This small part carries two rubber massage fingers and lets them settle on a curved scalp. Datum: the centre of its rocking pin.

The pin, 2 mm across and 14 long, is pressed crosswise through a vertical drive shaft of 4.96 mm. The shaft comes from above and ends 3 mm below the pin. The part must rock 15° each way on the pin and stop there, while the shaft turns it 30° each way.

The fingers stand 12 mm either side of the shaft, on seats 4 mm below the pin. Each is 15.8 mm across, with a blind hole 7.6 wide and 6.2 deep, and has to come off for renewal. A rubber boot lies 6.9 mm above the pin, and a collar 12.6 across round the shaft comes down to 6.2 mm.

Load: 38 N down, and 0.4 N m about the shaft. Warm water and shampoo. 240 a year.

A slot with slanting walls, two barbed studs and a cross hole in one small body suit sintered nylon. It needs no tool at 240 a year, and PA12 stands shampoo.

The body is 40 × 16 × 8 mm with round ends. Its back slopes down toward the ends. If it stayed level at 4 mm, an end would rise to 20 × sin 15° + 4 × cos 15° = 9 mm and lift the boot; sloped, it reaches 6.3.

The slot for the shaft is 5.4 mm wide along the pin. Across it, the walls act as the stop: they stand closest, 6.5 mm apart, 1 mm below the top, and open from there both upward and downward. The pin's play of 0.25 mm counts here: in a slot 7.4 mm wide at the top they would touch the shaft at 16°, and the play would let the part go on to 17.3°. An end would then rise to 20 × sin 17.3° + 1.2 × cos 17.3° = 7.1 mm and rub on the boot. So each wall's top stands (2.48 − 0.125 + 4 × sin 15°) / cos 15° = 3.5 mm from the middle, and the slot is 7.0 mm wide there. The walls first touch at 13°; with the play taken up the part stops at 15°, where the shaft lies flat on the top millimetre of a wall and the end stays 0.6 mm below the boot. The pin runs in a 2.25 mm hole. The drive torque puts about 41 N on each side of it, or 5 MPa on the nylon.

Each finger stretches over an 8 mm stud, 6 mm high, with a barb of 9 mm. It holds in use and still pulls off by hand.

The model, in FreeCAD:

```python
"""Rocker. It carries two fingers; the origin is the centre of the rocking pin, which lies along x, and y points up. The walls of its slot stop it on the drive shaft."""

import math
import FreeCAD as App
import Part
from FreeCAD import Vector

X = Vector(1, 0, 0)
Y = Vector(0, 1, 0)


def sin(degrees):
    return math.sin(math.radians(degrees))


def cos(degrees):
    return math.cos(math.radians(degrees))


def both_sides(half):
    """An outline from its right half, given from front to back."""
    return [*half, *((-c[0], *c[1:]) for c in reversed(half))]


def slab(corners, start, end):
    """An outline through corners (y, z), extruded from `start` to `end` along x."""
    points = [Vector(start, y, z) for y, z in corners]
    return Part.Face(Part.makePolygon(points + points[:1])).extrude(X * (end - start))


def lathe(profile, at):
    """The solid that a profile (r, depth) gives about the line down from `at`."""
    points = [at + Vector(r, -depth, 0) for r, depth in profile]
    return Part.Face(Part.makePolygon(points + points[:1])).revolve(at, Y, 360)


rocker_tilt = 15
finger_half = 12
finger_r = 8
finger_seat = -4
finger_bore = 5
finger_shaft_d = finger_bore - 0.04
finger_core, finger_barb = (8, 6), 0.5


def stadium(r, y):
    corner_r = r - 0.001
    arcs = []
    for k, (side, end) in enumerate([(1, 1), (-1, 1), (-1, -1), (1, -1)]):
        centre = Vector(side * (r - corner_r), y, end * (finger_half + r - corner_r))
        arcs.append([centre + Vector(cos(a), 0, sin(a)) * corner_r for a in (90 * k, 90 * k + 45, 90 * k + 90)])
    edges = []
    for k, points in enumerate(arcs):
        edges.append(Part.Arc(*points).toShape())
        edges.append(Part.LineSegment(points[2], arcs[(k + 1) % 4][0]).toShape())
    return Part.Face(Part.Wire(edges))


slot, roof = finger_shaft_d / 2, 4
pin_d, pin_hole = 2, 2.25
# At full tilt, with the pin's play taken up, the shaft lies flat on the top millimetre of a wall.
lean = [((slot - (pin_hole - pin_d) / 2 + y * sin(rocker_tilt)) / cos(rocker_tilt), y) for y in (roof + 1, roof - 1)]

rocker = stadium(finger_r, finger_seat).extrude(Y * (roof - finger_seat))
rocker = rocker.common(slab([(finger_seat, -30), (-1, -30), (roof, -7), (roof, 7), (-1, 30), (finger_seat, 30)], -10, 10))
rocker = rocker.cut(slab([(y, z) for z, y in both_sides([(4, finger_seat), lean[1], lean[0]])], -slot - 0.2, slot + 0.2))
rocker = rocker.cut(Part.makeCylinder(pin_hole / 2, 2 * finger_r, Vector(-finger_r, 0, 0), X))

core_r, high = finger_core[0] / 2, finger_core[1]
core = [(0, 0), (core_r, 0), (core_r, high / 2), (core_r + finger_barb, high / 2), (core_r + finger_barb, high / 2 + 0.8), (core_r - 0.6, high), (0, high)]
for z in (finger_half, -finger_half):
    rocker = rocker.fuse(lathe(core, Vector(0, finger_seat, z)))

result = rocker.removeSplitter()
Part.show(result)
```
